Pupils should see through this top plate of a robot car, which lies 30 mm above the lower deck. From the axle's midpoint (x left, y rearward, mm) it meets M3 posts at (±59, ±49.5); M2.5 circuit-board posts at (±39, 3.5 and 53); 3.5 thick motor plates at x ±42.25 with 6 mm tabs at y −10 and 20; and 66 x 26 wheels at x ±72.5, axle 18 below its underside. A servo hangs in it, body 22.8 x 12.2 centred at (0, −62.2), M2 screws 28 apart lengthwise, lead leaving forward below; two M2.5 sensor screws sit at radius 84.5, 34° off straight ahead, adjustable outward; their boards, 16 wide, hang under the plate and reach 30 inward from the screws. Forty 1.4 mm wires rise at (0, 18.5), four motor and battery wires at (45.5, 33) and two motor wires at (−45.5, 33), and an M3 hand screw at (0, 75), turned at every cell change, presses about 3 N downward. Make 2,000 yearly without moulds, with spare M3 holes.

Clear 3.5 mm acrylic, laser cut, shows the works and needs no tooling. The wheel is 55 mm long at this height, so 62 mm notches clear it.

The servo's window has 0.4 mm play. Its screw ways open into the window, which avoids a thin wall of acrylic at each end, and a 5 x 1.4 mm notch lets the lead down as the servo goes in.

Curved slots from 34° to 55° let the sensors move outward, but only to about 42°. There a board that points straight out meets the M3 post, which stands 77 mm out at 50°: 77 x sin 8° is 10.7 mm, half the board's 16 and half the post's 5.4. To look further out, a sensor turns on its screw; the rest of the slot is spare. A 20 mm hole passes the plugs one after another and leaves the forty wires loose: they fill 62 of its 314 mm².

The hand screw is turned often, so it can't run in acrylic. A 4 mm hole takes a brass insert, its centre 15 mm from the rim. Sixteen spare 3.2 mm holes lie on a 10 mm grid, and two more on one side only mark the plate's left.

The part in FreeCAD (millimetres):

```python
"""Upper deck; x and y run from the axle's midpoint, and z = 0 is the underside, 18 above the axle."""

import math
import FreeCAD as App
import Part
from FreeCAD import Vector

SIDES = (1, -1)  # left, right
M2_HOLE, M25_HOLE, M3_HOLE = 2.5, 2.7, 3.2
SHEET = 3.5  # every acrylic piece
TAB_PLAY = 0.4
DECK_R, DECK_CORNER = 90, 3
NOTCH_X = 57
UPPER_NOTCH = 62
POST_X, POST_Y = 59, 49.5
RIM_SLOT_W = 3.2
UPPER_SLOT_R, UPPER_SLOTS = 84.5, [(5, 25), (34, 55), (140, 161)]
GRID, SPARE_HOLES = 10, [(2, 1), (3, 1), (1, 2), (2, 2), (1, 4), (2, 4), (2, 5), (3, 5)]  # steps out and forward
HAND_MARKS = [(26, 62), (33, 62)]  # two holes that tell the upper deck's left side
BUNDLE_HOLE_D, BUNDLE_HOLE_Y = 20, 18.5
SONAR_HOLE_D, SONAR_HOLE_Y = 8, 1
POWER_HOLE_D, POWER_HOLE_X, POWER_HOLE_Y = 8, 45.5, 33
GEARBOX_X = 44
BRACKET_X = GEARBOX_X - SHEET / 2
BRACKET_Y = 5
BRACKET_L = 36
BRACKET_TAB = 6
BRACKET_TABS = [BRACKET_Y + way * (BRACKET_L - BRACKET_TAB) / 2 for way in SIDES]
THUMB_Y = 75  # the hand screw, which holds the battery case down
INSERT_D = 4
PAN_Y = -67.5
SERVO_L = 22.8
SERVO_W = 12.2
SERVO_NOSE = 6.1
SERVO_MID = SERVO_L / 2 - SERVO_NOSE
SERVO_EAR_PITCH = 28
SERVO_PLAY, SERVO_NOTCH = 0.4, (5, 1.4)  # the notch, wide and deep, lets the servo's lead down through the deck
BOARD_POST_X, BOARD_POST_Y = 39, (3.5, 53)


def holes(d, at):
    """Cutters for round holes through the sheet."""
    return [Part.makeCylinder(d / 2, SHEET, Vector(x, y, 0)) for x, y in at]


def windows(width, height, at):
    """Cutters for rectangular holes through the sheet."""
    return [Part.makeBox(width, height, SHEET, Vector(x - width / 2, y - height / 2, 0)) for x, y in at]


def pair(x, y):
    return [(side * x, y) for side in SIDES]


def four(x, y):
    return pair(x, -y) + pair(x, y)


def polar(r, angle):
    return Vector(r * math.cos(math.radians(angle)), r * math.sin(math.radians(angle)), 0)


def bearing(r, angle):
    """A place on a deck, so many degrees to the left of straight ahead."""
    return polar(r, angle - 90)


def prism(curves):
    """A closed outline in XY, as thick as the sheet."""
    return Part.Face(Part.Wire([c.toShape() for c in curves])).extrude(Vector(0, 0, SHEET))


def rim_slot(r, start, end):
    """Cutter for a round-ended slot along the rim, from one bearing to a greater one."""
    half, mid = RIM_SLOT_W / 2, (start + end) / 2
    inner, outer = r - half, r + half
    return prism([
        Part.Arc(bearing(outer, start), bearing(outer, mid), bearing(outer, end)),
        Part.Arc(bearing(outer, end), bearing(r, end) + polar(half, end), bearing(inner, end)),
        Part.Arc(bearing(inner, end), bearing(inner, mid), bearing(inner, start)),
        Part.Arc(bearing(inner, start), bearing(r, start) - polar(half, start), bearing(outer, start)),
    ])


def ear_slot(pitch, width, y):
    """Cutter for a round-ended slot along y, centred on x = 0."""
    half, low, high = width / 2, y - pitch / 2, y + pitch / 2
    return prism([
        Part.LineSegment(Vector(half, low, 0), Vector(half, high, 0)),
        Part.Arc(Vector(half, high, 0), Vector(0, high + half, 0), Vector(-half, high, 0)),
        Part.LineSegment(Vector(-half, high, 0), Vector(-half, low, 0)),
        Part.Arc(Vector(-half, low, 0), Vector(0, low - half, 0), Vector(half, low, 0)),
    ])


BOARD_POSTS = [place for y in BOARD_POST_Y for place in pair(BOARD_POST_X, y)]
BRACKET_SLOTS = [place for y in BRACKET_TABS for place in pair(BRACKET_X, y)]


def deck_plate(notch, slot_r, slots):
    """A round deck with its wheel notches, rim slots, spacer holes and the slots for the motor brackets."""
    plate = Part.makeCylinder(DECK_R, SHEET)
    plate = plate.cut(windows(DECK_R, notch, pair(NOTCH_X + DECK_R / 2, 0)))
    corners = [e for e in plate.Edges
               if e.BoundBox.ZLength > SHEET / 2 and abs(abs(e.CenterOfMass.y) - notch / 2) < 0.01]
    plate = plate.makeFillet(DECK_CORNER, corners)
    cutters = []
    for start, end in slots:
        cutters += [rim_slot(slot_r, start, end), rim_slot(slot_r, -end, -start)]
    cutters += holes(M3_HOLE, four(POST_X, POST_Y))
    cutters += windows(SHEET + TAB_PLAY, BRACKET_TAB + TAB_PLAY, BRACKET_SLOTS)
    return plate.cut(cutters)


deck = deck_plate(UPPER_NOTCH, UPPER_SLOT_R, UPPER_SLOTS)
cutters = holes(M25_HOLE, BOARD_POSTS)
cutters += holes(M3_HOLE, [place for out, ahead in SPARE_HOLES for place in pair(GRID * out, -GRID * ahead)] + HAND_MARKS)
cutters += holes(BUNDLE_HOLE_D, [(0, BUNDLE_HOLE_Y)])
cutters += holes(SONAR_HOLE_D, [(0, SONAR_HOLE_Y)])
cutters += holes(POWER_HOLE_D, pair(POWER_HOLE_X, POWER_HOLE_Y))
cutters += holes(INSERT_D, [(0, THUMB_Y)])  # for the thumb screw's insert
deck = deck.cut(cutters)
for cutter in (
    windows(SERVO_W + SERVO_PLAY, SERVO_L + SERVO_PLAY, [(0, PAN_Y + SERVO_MID)])  # for a 9 g micro servo
    + windows(SERVO_NOTCH[0], 2 * SERVO_NOTCH[1], [(0, PAN_Y - SERVO_NOSE - SERVO_PLAY / 2)])
    + [ear_slot(SERVO_EAR_PITCH, M2_HOLE, PAN_Y + SERVO_MID)]  # the screws' ways open into the window and leave no thin wall
):
    deck = deck.cut(cutter)

result = deck.removeSplitter()
Part.show(result)
```
